- Job: stiffen the joint between a lift arm's upright steel column and its floor plate.
- Column: pipe, 220 mm outside, 6 mm wall, standing at the centre of the plate.
- Floor plate: disc, 500 mm across and 15 mm thick. A weld bead runs round the column's foot.
- Four gussets stand radially, 90° apart. Floor anchors sit on a 430 mm circle, each 15° round from a gusset, and need room for a socket spanner.
- Load: 7 kN m of overturning moment at the foot, from any direction, as the arm swings.
- Boots, pallets and hands meet it. Indoors, dusty.
- 1,200 a year.

When the arm points along one pair of gussets, that pair could have to carry the whole moment. With their feet centred about 330 mm apart, that is 7 / 0.33 = 21 kN each. A foot 90 mm long and 10 mm thick takes it at 24 MPa.

A flat triangle laser-cut from 10 mm S355 plate does the job, and it is welded to both neighbours. It runs 310 mm up the pipe and narrows to 3 mm there, so the stiffening fades out instead of ending in a hard step on the 6 mm wall. The foot reaches 100 mm out, which leaves 40 mm of plate beyond it for the weld. The inner corner is cut off by 10 mm to clear the bead round the column. The toe is a blunt 10 mm high, and the edges of slope and toe are dressed, because boots and hands meet them.

CAD program (build123d, mm):

```python
"""Gusset."""

from build123d import *

GUSSET_FOOT = 100
GUSSET_HIGH = 310
GUSSET_TOE = 10
GUSSET_THICK = 10


def outline(points, plane=Plane.XY, radius=0):
    with BuildSketch(plane) as shape:
        with BuildLine():
            Polyline(*points, close=True)
        make_face()
        if radius:
            fillet(shape.vertices(), radius)
    return shape.sketch


with BuildPart() as gusset:
    extrude(outline([(0, 10), (10, 0), (GUSSET_FOOT, 0), (GUSSET_FOOT, GUSSET_TOE), (3, GUSSET_HIGH), (0, GUSSET_HIGH)]), GUSSET_THICK)

result = gusset.part
```
